A drive motor's turns are counted by two infrared reflective sensors looking forward at its rear shaft. This part turns with the shaft and gives them something to see.

Distances are from the shaft's end, forward being toward the motor:
- Shaft 1.5 across, with one flat 0.45 from the axis running 4.5 forward.
- Motor terminals start 3.5 forward, 7.2 from the axis; the motor's rear face is 5.5 forward.
- Sensor faces 2.0 behind, centred 4.4 from the axis and 112.5° apart. They need a gap of 1.0.
- Four pulses a turn from each sensor, a quarter cycle apart.
- Screw bosses leave a clear circle 12.7 across.
- Speed 9,600 rpm, both directions.
- 6,000 a year, used indoors.

Four pulses a turn make one cycle 90°, so the sensors' 112.5° spacing is one cycle and a quarter. Four blades, each 45° wide with equal gaps, give the signal. I mould the vane in opaque white ABS, which reflects infrared; the open gaps do not.

The blades are 1 mm thick and 12 across, which covers the sensors' radius and leaves 0.35 to the bosses. The bore is blind: the shaft's end bottoms on the 1 mm floor, so the blades' rear face lands 1.0 from the sensors without setting.

A hub 4 across reaches 3.5 forward of the shaft's end, clear of the motor's face. Its bore follows the shaft's flat with 0.05 all round for adhesive, and a cone at the mouth leads the shaft in.

The bore and the blades' edges are drawn straight, and would drag in the mould. Both must get 0.5° of draft before it is cut: the bore then opens by 0.03 a side toward its mouth, which the adhesive fills, and the blades narrow by 0.01 a side toward the motor.

The model, in build123d:

```python
"""Encoder vane. z = 0 is the blades' rear face and +z runs forward, toward the motor; the shaft's end lies at z = 1."""

import math
from build123d import *

DRAFT = 0.5  # degrees; the hub's outside takes twice this, the blades' edges and the bore are straight
SLOPE = math.tan(math.radians(2 * DRAFT))
HUB_EDGE = 0.3
ROTOR_SHAFT = 1.5
ROTOR_FLAT = 0.45
VANES, VANE_D, VANE_T, VANE_HUB_D, VANE_HUB_L = 4, 12, 1, 4, 4.5
VANE_PLAY = 0.1  # room for the epoxy that keeps the vane on its shaft
UP = (Align.CENTER, Align.CENTER, Align.MIN)
DOWN = (Align.CENTER, Align.CENTER, Align.MAX)


def polar(radius, angle):
    return radius * math.cos(math.radians(angle)), radius * math.sin(math.radians(angle))


with BuildPart() as vane:
    with BuildSketch():
        with PolarLocations(0, VANES):
            Polygon((0, 0), polar(VANE_D, -90 / VANES), polar(VANE_D, 90 / VANES), align=None)
        Circle(VANE_D / 2, mode=Mode.INTERSECT)
    extrude(amount=VANE_T)
    Cone(VANE_HUB_D / 2, VANE_HUB_D / 2 - VANE_HUB_L * SLOPE, VANE_HUB_L, align=UP)
    with BuildSketch(Plane.XY.offset(VANE_T)):
        Circle((ROTOR_SHAFT + VANE_PLAY) / 2)
        with Locations((ROTOR_FLAT + VANE_PLAY / 2, 0)):
            Rectangle(ROTOR_SHAFT, ROTOR_SHAFT, align=(Align.MIN, Align.CENTER), mode=Mode.SUBTRACT)  # keys it to the shaft
    extrude(amount=VANE_HUB_L, mode=Mode.SUBTRACT)
    with Locations((0, 0, VANE_HUB_L)):
        Cone(ROTOR_FLAT, ROTOR_SHAFT / 2 + HUB_EDGE, ROTOR_SHAFT / 2 + HUB_EDGE - ROTOR_FLAT, align=DOWN, mode=Mode.SUBTRACT)

result = vane.part
```
